All connections of a table-top air pump unit come out through its front wall. Bring them together in one part, which drops in before the case is closed. 30,000 a year.

Datum: the middle of the wall's outer face at the case seam. The wall is 2.2 mm thick and leans 3° inward going down. Its cut-out is open at the top, 58.2 mm wide and 11.1 mm deep.

Positions are x, then depth below the seam:

- air plug: 0, 5
- USB-C shell, 8.94 × 3.26 mm: 21, 6.1
- 4 mm jack nose: −24.5, 5
- 6 mm button: −16.5, 5
- lamp: 13, 5
- 1 mm hole: −26, 9

The air plug is 6.3 mm thick and 9.6 mm long, with O-rings 7.2 mm across. It holds 1 bar and is pulled out by hand. Behind it a silicone tube of 3 mm bore pushes on. A circuit board stands 3 mm behind the wall's face, with a notch 12 mm wide and 11.5 mm deep at x = 0. This front edge is 54.4 mm wide in all and lies 7.7 to 9.3 mm below the seam; to either side of it the board stands 5.5 mm behind the face.

The air socket sets the form. It is a bore of 6.6 mm, 10 mm deep, which squeezes the 7.2 mm O-rings by 0.3 mm all round. Its mouth is opened to 7.8 mm, so the rings aren't cut. At 1 bar the air pushes on the plug with only 3.4 N, so the rings' friction can hold it. Behind the socket a barb 7 mm long takes the tube. The socket's 9.6 mm body stands in the board's notch.

The part is moulded in ABS, with plate, socket and barb in one, so no air joint has to be glued. Two slides form the barb.

The plate is 58 mm wide and its face leans 3° with the wall. A flange behind it is 2.5 mm wider at the sides and below, and stops it from being pulled out. The flange is open in the middle, so the board's edge can come right up to the plate.

The USB opening is 9.2 × 3.5 mm, close enough to bear the shell when a cable is pushed sideways.

The 1 mm hole is still blocked. It lies 8.5 to 9.5 mm below the seam, and the board's edge stands only 0.05 mm behind the plate there. For anything to pass through, the board's front corner must be cut back to 5.5 mm behind the face from x = −25 outward.

The part in OpenSCAD (millimetres):

```openscad
// Port plate. Drops into the lower shell's front wall, and carries the air socket.
// The brief's datum lies at (0, -62.5, 34); y points into the case, z up.

$fn = 96;
eps = 0.01;

CASE = [115, 132];
CASE_Y = 3.5;
CASE_DRAFT = 3;
WALL = 2.2;
SEAM_HIGH = 34;
FRONT = CASE_Y - CASE[1] / 2;
PLATE = [58, 11, 3];  // wide, high, corner radius
PORT_Z = 29;
JACK_X = -24.5;
BUTTON_X = -16.5;
LAMP_X = 13;
USB_X = 21;
PINHOLE = 1;
PINHOLE_AT = [-26, 25];
USB_OPENING = [9.2, 3.5];
USB_SHELL = [8.94, 3.26, 10];  // USB Type-C receptacle; the port plate bears its shell
SOCKET_BORE = 6.6;
SOCKET_DEEP = 10;
SOCKET = 9.6;
NOZZLE_LONG = 6;
BOARD_TOP = 26.3;
JACK_NOSE = 4;

FLANGE_Y = [FRONT + WALL + 0.75, FRONT + WALL + 2.15];
USB_Z = BOARD_TOP + USB_SHELL[1] / 2;
SOCKET_END = FRONT + SOCKET_DEEP + 2;
SOCKET_BARB = [[3.3, 0], [3.3, 4.5], [3.9, 4.5], [3.3, NOZZLE_LONG + 1], [0, NOZZLE_LONG + 1]];  // diameter and length, for the 3 mm bore


// The plate's outline in x and z: leaning sides, rounded lower corners, sharp upper ones.
module plate_outline(more = 0, top = 0) {
    wide = PLATE[0] / 2 + more;
    low = SEAM_HIGH - PLATE[1] - more;
    high = SEAM_HIGH + top;
    corner = PLATE[2] + more;
    lean = atan(0.3 / (high - low));
    x = wide - 0.3 - corner / tan(45 + lean / 2);
    steps = 24;
    half = [
        for (i = [0 : steps])
            let (a = -90 + (90 - lean) * i / steps)
            [x + corner * cos(a), low + corner + corner * sin(a)],
        [wide, high]
    ];
    polygon(concat(half, [for (i = [len(half) - 1 : -1 : 0]) [-half[i][0], half[i][1]]]));
}

// Extrudes an outline in x and z from one y to another.
module upright(from, to) {
    translate([0, to, 0])
        rotate([90, 0, 0])
            linear_extrude(to - from)
                children();
}

// A solid of revolution about the socket's axis from its profile (radius, y).
module turned(profile) {
    translate([0, 0, PORT_Z])
        rotate([-90, 0, 0])
            rotate_extrude()
                polygon(profile);
}

module socket() {
    turned(concat(
        [[0, FRONT + 1], [SOCKET / 2, FRONT + 1], [SOCKET / 2 - 0.2, SOCKET_END]],
        [for (p = SOCKET_BARB) [p[0] / 2, SOCKET_END + p[1]]]
    ));
}

module socket_bore() {
    end = SOCKET_END + NOZZLE_LONG + 1;
    turned([
        [0, FRONT - 1],
        [SOCKET_BORE / 2 + 0.6, FRONT - 1],
        [SOCKET_BORE / 2 + 0.6, FRONT + 0.4],
        [SOCKET_BORE / 2 + 0.05, FRONT + 1.4],
        [SOCKET_BORE / 2 - 0.05, FRONT + SOCKET_DEEP],
        [0.9, FRONT + SOCKET_DEEP + 0.6],
        [0.82, end],
        [0.82, end + eps],
        [0, end + eps]
    ]);
}

// Everything in front of the case's drafted face.
module face() {
    translate([0, FRONT, SEAM_HIGH])
        rotate([90 + CASE_DRAFT, 0, 0])
            translate([-PLATE[0] / 2 - 5, -PLATE[1] - 5, 0])
                cube([PLATE[0] + 10, PLATE[1] + 10, 3]);
}

module openings() {
    translate([USB_X, USB_Z])
        hull()
            for (side = [-1, 1])
                translate([side * (USB_OPENING[0] - USB_OPENING[1]) / 2, 0])
                    circle(d = USB_OPENING[1]);
    for (hole = [[JACK_X, JACK_NOSE + 0.5], [BUTTON_X, 6.5], [LAMP_X, 1.6]])
        translate([hole[0], PORT_Z])
            circle(d = hole[1]);
    translate(PINHOLE_AT)
        circle(d = PINHOLE);
}

module plate() {
    difference() {
        union() {
            difference() {
                union() {
                    upright(FRONT - 1, FLANGE_Y[1]) plate_outline();
                    upright(FLANGE_Y[0], FLANGE_Y[1]) plate_outline(2.5);  // flange
                }
                upright(FLANGE_Y[0], FLANGE_Y[1] + 1) plate_outline(-0.8, 1);
                face();
            }
            socket();
        }
        socket_bore();
        upright(FRONT - 1, FLANGE_Y[0] + eps) openings();
    }
}

plate();
```
